A breaker's plastic trip bar needs a hard edge on which the latch can rest for years and still slip off at a light touch. From the bar's axis, the latch's toe, 1.5 mm thick and 2 mm high, rests 6 mm below with 24 N and 0.6 mm of bite, and must come free when the bar turns about 6°; side play between toe and bar is up to 0.5 mm each way. Around the axis the bar is 5 mm high and 3.4 mm thick, and this piece must stay fixed in it. Contact is greased, the breaker may stand unused for years in a damp workshop, and 200,000 pieces a year are needed.

Plastic would creep under a toe that presses 24 / (0.6 × 1.5) = 27 MPa day and night, and the trip point would drift. The edge is therefore hard stainless strip, 1 mm thick, which neither dents nor rusts and needs no plating on the working edge. It is pierced and blanked, 6 mm wide and 10.7 mm long. Piercing leaves only about a third of the strip's thickness smooth and the rest torn, and the toe bears on 0.6 mm of it. The window is therefore pierced about 0.1 mm short at its lower edge, then shaved to size there in the same tool and freed of burr.

The toe rests on the sill of a window. With a leg on each side of the toe, the sill is held at both ends and the load hangs centrally from the bar. The window is 3.2 mm wide, which leaves 0.85 mm beside the toe for 0.5 mm of play, and 2.9 mm high, so the toe enters freely.

The plate sits 0.2 mm off the bar's axis plane. This puts the middle of the bite straight under the axis, so the latch's push does not turn the bar by itself.

A 1.5 mm hole at the axis fills with plastic when the bar is moulded round it, and locks the piece in.

The part in FreeCAD (millimetres):

```python
"""Catch."""

import FreeCAD as App
import Part
from FreeCAD import Vector

CATCH_R, CATCH_BITE, CATCH_T, TOE_H = 6, 0.6, 1, 2
BACK = CATCH_BITE / 2 - CATCH_T


def rect(xs, zs, r):
    """A plate of the catch's thickness with its four corners rounded."""
    plate = Part.makeBox(xs[1] - xs[0], CATCH_T, zs[1] - zs[0], Vector(xs[0], BACK, zs[0]))
    corners = [e for e in plate.Edges if e.BoundBox.YLength > CATCH_T / 2]
    return plate.makeFillet(r, corners)


def about(centre, width):
    return centre - width / 2, centre + width / 2


blank = rect(about(0, 6), (-CATCH_R - 2.6, 2.1), 0.8)
window = rect(about(0, 3.2), (-CATCH_R, TOE_H + 0.9 - CATCH_R), 0.4)
bore = Part.makeCylinder(0.75, CATCH_T, Vector(0, BACK, 0), Vector(0, 1, 0))
catch = blank.cut(window).cut(bore)

result = catch
Part.show(result)
```
